- Holds the pivot pin on which two lower lift links carry a leveling blade.
- Datum: x from the machine's centreline, along the pin.
- Pin: 19.9 mm, running through this piece and both links.
- Links: bosses 37 mm wide, centred at x = ±127, free to turn beside it.
- Hitch plates: 8 mm thick, from x = ±35 to ±43, welded to this piece; their holes are cut to suit.
- When the blade's end catches, one link pulls with 18 kN, square to the pin.
- Works in mud.
- 60 a year.

The links stand well outside the plates, and that overhang decides the part. From a plate's outer face to a link's middle is 84 mm, so 18 kN bends with 1.5 kN m. A bare 19.9 mm pin would see about 1,950 MPa there.

A thick tube round the pin takes the bending instead. With 40 mm outside and a 20 mm bore its modulus is 5.9 cm³, and the stress is about 255 MPa in S355. The pin then stands out only 19 mm to the link's middle.

The tube is turned from bar, 216 mm long. That leaves 0.5 mm to each link boss, enough to turn freely while the tube still keeps the links from sliding inward. It runs through both plates in one piece, so the two ends of the bore stay in line after welding. The end edges are chamfered 0.5 mm.

CAD program (CadQuery, mm):

```python
"""Hitch tube. It lies along z, which is the brief's x; z = 0 is the machine's centreline."""

import cadquery as cq

LINK_X = 127
CROSS_BOSS = 40

edge = 0.5

LOWER_BOSS = 37
outside = CROSS_BOSS
bore = 20
length = 2 * LINK_X - LOWER_BOSS - 1

result = (
    cq.Workplane("XY")
    .workplane(offset=-length / 2)
    .circle(outside / 2)
    .circle(bore / 2)
    .extrude(length)
    .faces("<Z or >Z")
    .edges()
    .chamfer(edge)
)
```
